A delivery drone carries its parachute in the crown of its hull. This piece holds the pack, supports the shell round the opening and gives the snap-on lid its grip. One per aircraft, 100 a year.

Datum: the crown's vertical axis, z from the ground, x aft.
- Pack: 156 mm across, 35 high; its plug faces forward at z 280.
- Below: battery top at z 268. Four M3 pillars end at z 268, at x ±45, y ±101.
- Shell: underside z 307.6, opening 166 mm, six M3 screws from above on a 90.3 mm radius, every 60° from the x axis.
- Lid: rests at z 309.5. Six hooks on a 161.8 mm circle catch 16 mm below that, pull with 17 N and let go at about 100 N.
- Two 3 mm cords to the canopy rise from x 4, y ±104, z 215, leaning 22° inward. They must run free.

Between battery and crown there is little height, and pillars, shell, lid and cords all need their own features. One sintered PA12 piece has them all without a tool.

The tub is 168 mm across with 1.6 mm walls, and its floor starts 1.5 mm above the battery. Inside it is 164.8 mm wide up to z 293.5, then narrows to a 162 mm mouth. The step between is the ledge that the lid's hooks catch. A 165 mm neck passes through the shell's opening and carries the lid at z 309.5, so the lid itself stays clear of the shell.

A 190 mm flange supports the shell, with six bosses for threaded inserts. Four ribbed arms reach out to the pillars. At x 4, slots 30 mm long cut floor and wall on both sides: a cord crosses the floor at about y 82, and the slot runs from 76 to 92. A 14 x 10 mm window at the front lets the plug through.

The part in CadQuery (millimetres):

```python
"""Parachute tub. Its flange carries the upper shell and its neck the lid; the bridle rises through two slots without touching it."""

import math
import cadquery as cq

ARM_Z = 230
WATERLINES = [
    (48, -270, 240, 150, 3.9),
    (62, -284, 256, 159, 3.7),
    (90, -303, 286, 170, 3.3),
    (125, -324, 320, 180, 3),
    (160, -337, 344, 189, 2.75),
    (195, -328, 349, 198, 2.68),
    (230, -303, 326, 205, 2.88),
    (256, -268, 292, 195, 2.7),
    (277, -222, 254, 168, 2.4),
    (292, -173, 200, 140, 2.3),
    (302, -130, 144, 116, 2.15),
    (309, -98, 98, 98, 2),
]
CROWN_Z = WATERLINES[-1][0]
WALL = 1.4
CROWN_OPENING, CROWN_SCREW_R = 166, 90.3  # six screws under the lid draw the crown down on the tub
CLAMP_ABOVE = 16
UPPER_T = 2
TOP_Z = ARM_Z + CLAMP_ABOVE + UPPER_T
TUB_D, TUB_Z, TUB_WALL, TUB_POSTS, POST_H = 168, 269.5, 1.6, (90, 202), 20
TUB_MOUTH, TUB_FLANGE_D, TRIGGER_Z = 162, 190, 280
SNAP_L = 16
BRIDLE_X = 4
BRIDLE_SLOT = 30
LID_Z = CROWN_Z + 0.5


def polar(radius, degrees):
    return radius * math.cos(math.radians(degrees)), radius * math.sin(math.radians(degrees))


def corners(length, width, x=0):
    return [(x + i * length / 2, j * width / 2) for i in (-1, 1) for j in (-1, 1)]


def block(x0, x1, y0, y1, z0, z1):
    return cq.Workplane("XY").box(x1 - x0, y1 - y0, z1 - z0, centered=False).translate((x0, y0, z0))


def rod(diameter, z0, z1, x=0, y=0):
    return cq.Workplane("XY", origin=(x, y, z0)).circle(diameter / 2).extrude(z1 - z0)


CROWN_SCREWS = [polar(CROWN_SCREW_R, 60 * k) for k in range(6)]

seat, ear = CROWN_Z - WALL, TOP_Z + POST_H
seat_plane = cq.Workplane("XY", origin=(0, 0, seat))
tub = (
    rod(TUB_D, TUB_Z, seat)
    .union(rod(TUB_FLANGE_D, seat - 2, seat))
    .union(rod(CROWN_OPENING - 1, seat, LID_Z))
    .union(seat_plane.polarArray(CROWN_SCREW_R - 3, 0, 360, len(CROWN_SCREWS)).slot2D(6 + 8, 8).extrude(-9))
    .cut(seat_plane.pushPoints(CROWN_SCREWS).circle(2).extrude(-7))  # M3 heat-set inserts
)

for x, y in corners(*TUB_POSTS):
    reach = math.hypot(x, y)
    arm = block(TUB_D / 2 - 3, reach + 6, -8, 8, TUB_Z, ear + 5)
    for web in (-8, 6):
        arm = arm.union(block(TUB_D / 2 - 3, reach, web, web + 2, TUB_Z, TUB_Z + 12))
    tub = (
        tub.union(arm.rotate((0, 0, 0), (0, 0, 1), math.degrees(math.atan2(y, x))))
        .union(rod(10, ear, ear + 5, x, y))
        .cut(rod(3.4, ear, ear + 5, x, y))
    )

tub = (
    tub.cut(rod(TUB_D - 2 * TUB_WALL, TUB_Z + TUB_WALL, LID_Z - SNAP_L))
    .cut(rod(TUB_MOUTH, TUB_Z + TUB_WALL, LID_Z))
    .faces(">Z")
    .edges(cq.selectors.RadiusNthSelector(0))
    .fillet(0.6)
)
tub = tub.cut(block(-TUB_D, -TUB_D / 2 + 5, -7, 7, TRIGGER_Z - 5, TRIGGER_Z + 5))  # for the trigger's plug

bridle_slots = (
    cq.Workplane("XY", origin=(BRIDLE_X, 0, TUB_Z))
    .pushPoints([(0, -TUB_D / 2), (0, TUB_D / 2)])
    .rect(BRIDLE_SLOT, 16)
    .extrude(LID_Z - SNAP_L - TUB_Z)
    .edges("|Z")
    .fillet(4)
)

result = tub.cut(bridle_slots)
```
